A play curtain of 0.5 mm woven polyester, 850 mm wide and 760 mm high, hangs at each end of a bunk bed. Its top edge needs a reinforcement that also makes a neat finish on both faces. Five cloth ties, 22 mm wide and 197 mm apart, are sewn to this part over the top 20 mm and carry the curtain's weight and a child's tugs. The curtain's top corners are cut off at 45 degrees by 20 mm. Binding tape, 10 mm wide on each face, later covers the sides and the cut corners. The cloth is washed often, and no raw edge may show. Yearly quantity: 10,000.

A strip of the same 0.5 mm polyester folds over the curtain's top edge, so both faces are covered and the ties pull on more than one layer. It washes and shrinks like the curtain.

It reaches 45 mm down each face, which leaves 25 mm below the tie seams for its own stitching. Both long edges are turned under by 10 mm, so the cut threads are shut inside and can't fray. Unfolded, the strip is about 119 mm wide.

Its ends follow the curtain's outline, sloping corners included, and they stop 0.5 mm short of the finished edge, at the upright sides and, measured square to them, on the slopes. That is the thickness of the tape that wraps them. A band drawn in only at its sides would run right out to the finished edge on the slopes and leave the tape no room. The tape's designer is asked to carry the tape, 10 mm wide on each face, round the slopes up to the band's top edge, with its ends turned in; without that a raw edge would show there. The curtain's designer is asked to cut the curtain's own slopes back by the same 0.5 mm, or its cloth would stand out past the band. The strip is cut with a steel-rule die, folded and sewn flat.

The part in FreeCAD (millimetres):

```python
"""End band."""

import FreeCAD as App
import Part
from FreeCAD import Vector

CLOTH = 0.5
END_CURTAIN = (850, 760)
BAND_H = 45
TURN_UNDER = 10  # at both edges of a band
SHOULDER = 20  # the top corners droop beyond the last ties, and are cut off here
HALF, FOLD = CLOTH / 2, 1.5 * CLOTH  # FOLD: the middle radius of the tightest fold
BAND_PLY = CLOTH + 2 * FOLD


def line(*points):
    return Part.LineSegment(*[Vector(0, y, z) for y, z in points]).toShape()


def arc(*points):
    return Part.Arc(*[Vector(0, y, z) for y, z in points]).toShape()


def band_section():
    """A band is folded over the curtain's top edge, and turned under on both faces."""
    low = FOLD + HALF - BAND_H
    outer, inner = BAND_PLY + HALF, BAND_PLY - HALF
    turn = BAND_PLY - FOLD  # the centre of each turned edge
    near, far = turn - FOLD - HALF, turn - FOLD + HALF  # the faces of the turned-under ply
    edges = [
        line((near, low + TURN_UNDER), (near, low)),
        arc((near, low), (turn, low - FOLD - HALF), (outer, low)),
        line((outer, low), (outer, 0)),
        arc((outer, 0), (0, outer), (-outer, 0)),
        line((-outer, 0), (-outer, low)),
        arc((-outer, low), (-turn, low - FOLD - HALF), (-near, low)),
        line((-near, low), (-near, low + TURN_UNDER)),
        line((-near, low + TURN_UNDER), (-far, low + TURN_UNDER)),
        line((-far, low + TURN_UNDER), (-far, low)),
        arc((-far, low), (-turn, low - FOLD + HALF), (-inner, low)),
        line((-inner, low), (-inner, 0)),
        arc((-inner, 0), (0, inner), (inner, 0)),
        line((inner, 0), (inner, low)),
        arc((inner, low), (turn, low - FOLD + HALF), (far, low)),
        line((far, low), (far, low + TURN_UNDER)),
        line((far, low + TURN_UNDER), (near, low + TURN_UNDER)),
    ]
    return Part.Face(Part.Wire(edges))


size = END_CURTAIN
side = size[0] / 2 - CLOTH
top = size[0] / 2 - SHOULDER - CLOTH * 2**0.5  # leaves room for the tape, CLOTH thick square to the slopes

# The curtain's outline at the band, with its shoulders cut off
corners = [
    (-side, -2 * BAND_H),
    (side, -2 * BAND_H),
    (side, top - side),
    (top, 0),
    (top, BAND_H / 2),
    (-top, BAND_H / 2),
    (-top, 0),
    (-side, top - side),
]
points = [Vector(x, -BAND_H, z) for x, z in corners]
outline = Part.Face(Part.makePolygon(points + points[:1])).extrude(Vector(0, 2 * BAND_H, 0))

band = band_section().translated(Vector(-size[0] / 2, 0, 0)).extrude(Vector(size[0], 0, 0))
result = band.common(outline)
Part.show(result)
```
